Current leaves a 118 V battery module through this conductor, from the last cell's terminal to an output post. With the terminal's centre as datum, the post has two M5 bolts at x = 40.5, y = ±7 mm, and its face is 15 mm lower; each bolt pulls 4 kN on an 11 mm washer. The terminal is laser-welded from above and must be visible. A 7 mm wide sensing tab lies on top at x = -4.5, from y = 12.5 to 19. A live busbar ends at x = -20, and the opposite pole's conductor is centred on y = -44. Insulating film covers this part up to x = 17, and a pin for a 2.5 mm hole stands at x = 6.5, y = 14.5. It carries 100 A, losing at most 0.4 W; 50,000 are made a year.

The bolts decide the alloy. 4 kN over the 71 mm² under a washer is 56 MPa, which would squeeze soft aluminium, so I use half-hard 1050-H14. It still conducts well and welds to the terminal.

A lug 27 mm wide and 2 mm thick has 54 mm² and loses about 0.27 W. At the terminal the plate widens to y = 19 to carry the tab, then narrows at a shoulder at x = 10.5.

The 15 mm step has two right-angle bends with 3 mm inner radius. The first starts at x = 18.5, just past the film, so the film stays on flat metal. The bolt holes are 5.5 mm, and 7.5 mm from the tip, which gives the washers full seats.

A progressive die makes it. Only the lug is nickel-plated, against oxide in the bolted joint; the weld land stays bare aluminium. A 4 mm hole shows the terminal.

The model, in OpenSCAD:

```openscad
// Plus bar.

$fn = 96;

END_BAR_T = 2;
BAR_BACK = 14;
BAR_FRONT = 19;
BAR_R = 2;
SIGHT_D = 4;
JIG_D = 2.5;
END_JIG = [6.5, 14.5];
// from the terminal
OUTPUT_HEEL = -14;
OUTPUT_SHOULDER = 10.5;
OUTPUT_KNEE = 22.5;
OUTPUT_TIP = 48;
LUG_W = 27;
LUG_R = 4;
LUG_BEND_R = 3;
SHOULDER_R = 3;
LUG_DROP = 15;  // down to the module's output post
// ISO 273 medium holes; M5 bolts at 4 Nm on conical washers
BOLT_D = 5.5;
BOLT_PITCH = 14;
BOLT_EDGE = 7.5;
BAR_W = BAR_BACK + BAR_FRONT;
eps = 0.1;

plan = [
    [OUTPUT_HEEL, -LUG_W / 2, BAR_R],
    [OUTPUT_TIP, -LUG_W / 2, LUG_R],
    [OUTPUT_TIP, LUG_W / 2, LUG_R],
    [OUTPUT_SHOULDER, LUG_W / 2, SHOULDER_R],
    [OUTPUT_SHOULDER, BAR_FRONT, BAR_R],
    [OUTPUT_HEEL, BAR_FRONT, BAR_R]
];

holes = [
    [0, 0, SIGHT_D],
    [END_JIG[0], END_JIG[1], JIG_D],
    for (s = [-1, 1]) [OUTPUT_TIP - BOLT_EDGE, s * BOLT_PITCH / 2, BOLT_D]
];

function xy(p) = [p[0], p[1]];
function unit(v) = v / norm(v);

// Points of a square corner p of radius p[2], between its neighbours.
function corner(before, p, after) =
    let (a = unit(xy(before) - xy(p)),
         b = unit(xy(after) - xy(p)),
         r = p[2],
         steps = $fn / 4)
    r == 0 ? [xy(p)] :
    [for (i = [0 : steps])
        let (t = 90 * i / steps)
        xy(p) + r * (a + b - b * cos(t) - a * sin(t))];

// The face inside square corners [x, y, radius].
module rounded(corners) {
    n = len(corners);
    polygon([
        for (i = [0 : n - 1])
            each corner(corners[(i + n - 1) % n], corners[i], corners[(i + 1) % n])
    ]);
}

// Side view of the bent strip, running past the heel and the tip.
module side() {
    t = END_BAR_T;
    inner = LUG_BEND_R;
    outer = LUG_BEND_R + t;
    rounded([
        [OUTPUT_HEEL - eps, 0, 0],
        [OUTPUT_KNEE - t / 2, 0, inner],
        [OUTPUT_KNEE - t / 2, -LUG_DROP, outer],
        [OUTPUT_TIP + eps, -LUG_DROP, 0],
        [OUTPUT_TIP + eps, t - LUG_DROP, 0],
        [OUTPUT_KNEE + t / 2, t - LUG_DROP, inner],
        [OUTPUT_KNEE + t / 2, t, outer],
        [OUTPUT_HEEL - eps, t, 0]
    ]);
}

intersection() {
    rotate([90, 0, 0])
        linear_extrude(height = 2 * BAR_W, center = true)
            side();
    linear_extrude(height = 4 * LUG_DROP, center = true)
        difference() {
            rounded(plan);
            for (h = holes)
                translate([h[0], h[1]])
                    circle(d = h[2]);
        }
}
```
